This wall crosses the body of a tracked test rover where the low nose deck meets the higher main deck. Heights are over the ground, x from the centreline.

- Side plates: inner faces at x ±242, M3 screws at heights 236, 272 and 326.
- Floor pan: keel inside x ±136.5 at height 157.5, sills at 221.5; M3 screws from below at x ±90.
- Main deck lies at 342, M3 screws at x ±105.
- Deck beam meets the rear face, M3 threads at x ±25, height 338. Film covers the front there, so heads must be flush.
- Arm seat meets the front face, M3 threads at x ±25, height 283. It brings 130 N up or down.
- Three 6 mm leads with plugs pass at x 22 to 106, height 250.
- Above 290 the front is outside and must keep dust out.
- Two a year, as light as is sensible.

Most neighbours screw into this wall's edges, so the edge thread sets the thickness: 8 mm plate leaves 2.5 mm of metal on each side of an M3. I mill it from 6061 plate, with the edge holes drilled in a jig.

Below the nose deck both sides are indoors, so the wall can be open. A 252 x 105.5 mm window passes the leads and their plugs, and two of 92 x 41.5 mm lighten the wings. Above, the wall is the outside of the step. There I pocket it from the rear and leave a closed 3 mm web.

Rims are 10.5 to 12 mm wide. The band between windows and pockets is 24 mm high and carries the arm seat's screws, 8 mm above the windows. Corner radii of 7 mm suit an ordinary end mill. The deck beam's holes are countersunk from the front, so the film lies flat.

The part in CadQuery (millimetres):

```python
"""Bulkhead. +z faces the nose."""

import cadquery as cq

PITCH = {2: 0.4, 2.5: 0.45, 3: 0.5, 4: 0.7, 5: 0.8, 6: 1.0}
CLEAR = {2: 2.4, 2.5: 2.9, 3: 3.4, 4: 4.5, 5: 5.5, 6: 6.6}
BODY_HALF = 250
DECK_Z, NOSE_Z, SILL_Z, KEEL_Z = 345, 290, 220, 156
KEEL_HALF = 138
WALL_T, DECK_T, BELLY_T = 8, 3, 1.5
WALL_RIM, WALL_WEB, POCKET_R = 12, 3, 7
INNER_HALF = BODY_HALF - WALL_T
FLOOR_Z = SILL_Z + BELLY_T
SPINE_T = 8
SPINE_SCREW_X = 25
WALL_SCREW_Z = (236, 272, 326)
DECK_END_X, KEEL_SCREW_X = 105, 90
SIDES = (1, -1)


def drill(part, places, d, depth):
    for place in places:
        part = part.cut(cq.Workplane(place).circle(d / 2).extrude(-depth))
    return part


def tap(part, places, m, depth):
    part = drill(part, places, m, depth)
    return drill(part, places, m - PITCH[m], depth + 2 * PITCH[m])


def wall_blank(top):
    keel, low = KEEL_HALF - BELLY_T, KEEL_Z + BELLY_T
    half = [(keel - 3, low), (keel, low + 3), (keel, FLOOR_Z), (INNER_HALF, FLOOR_Z), (INNER_HALF, top)]
    return (
        cq.Workplane("XY", origin=(0, 0, -WALL_T / 2))
        .polyline(half + [(-x, y) for x, y in half[::-1]])
        .close()
        .extrude(WALL_T)
        .edges("|Z")
        .filter(lambda e: abs(abs(e.Center().x) - keel) < 0.01 and abs(e.Center().y - FLOOR_Z) < 0.01)
        .fillet(2 * BELLY_T)
    )


def pockets(part, z, depth, *rooms):
    """Lightening pockets from z to z + depth, a rim's width inside each (x0, x1, y0, y1) room."""
    for x0, x1, y0, y1 in rooms:
        part = part.cut(
            cq.Workplane("XY", origin=((x0 + x1) / 2, (y0 + y1) / 2, z))
            .rect(x1 - x0 - 2 * WALL_RIM, y1 - y0 - 2 * WALL_RIM)
            .extrude(depth)
            .edges("|Z")
            .fillet(POCKET_R)
        )
    return part


def wall_pockets(part, top, depth):
    wing = KEEL_HALF - WALL_RIM
    return pockets(
        part,
        -WALL_T / 2,
        depth,
        (-KEEL_HALF, KEEL_HALF, KEEL_Z + BELLY_T, top),
        (wing, INNER_HALF, FLOOR_Z, top),
        (-INNER_HALF, -wing, FLOOR_Z, top),
    )


def wall_edge_holes(part, top):
    """Tapped holes for the side plates, the deck and the belly."""
    sides = [
        cq.Plane(origin=(side * INNER_HALF, z, 0), xDir=(0, 1, 0), normal=(side, 0, 0))
        for side in SIDES
        for z in WALL_SCREW_Z
    ]
    deck = [cq.Plane(origin=(side * DECK_END_X, top, 0), xDir=(1, 0, 0), normal=(0, 1, 0)) for side in SIDES]
    belly = [
        cq.Plane(origin=(side * KEEL_SCREW_X, KEEL_Z + BELLY_T, 0), xDir=(1, 0, 0), normal=(0, -1, 0))
        for side in SIDES
    ]
    part = tap(part, sides, 3, 8)
    part = tap(part, deck, 3, 8.5)
    return tap(part, belly, 3, 8)


def beam_screws(deck_z):
    """Screws through a wall into the end of the spine or of the arm's seat."""
    return [(side * SPINE_SCREW_X, deck_z - DECK_T - SPINE_T / 2) for side in SIDES]


wall = wall_blank(DECK_Z - DECK_T)
wall = wall_pockets(wall, NOSE_Z - DECK_T, WALL_T)
wall = pockets(
    wall,
    -WALL_T / 2,
    WALL_T - WALL_WEB,
    (-INNER_HALF, WALL_RIM / 2, NOSE_Z - DECK_T, DECK_Z - DECK_T),
    (-WALL_RIM / 2, INNER_HALF, NOSE_Z - DECK_T, DECK_Z - DECK_T),
)
wall = wall_edge_holes(wall, DECK_Z - DECK_T)

# For an ISO 10642 head.
wall = (
    wall.faces(">Z")
    .workplane(origin=(0, 0, 0))
    .pushPoints(beam_screws(DECK_Z))
    .cskHole(CLEAR[3], 2 * 1.12 * 3, 90)
)
wall = (
    wall.faces(">Z")
    .workplane(origin=(0, 0, 0))
    .pushPoints(beam_screws(NOSE_Z))
    .hole(CLEAR[3])
)

result = wall
```
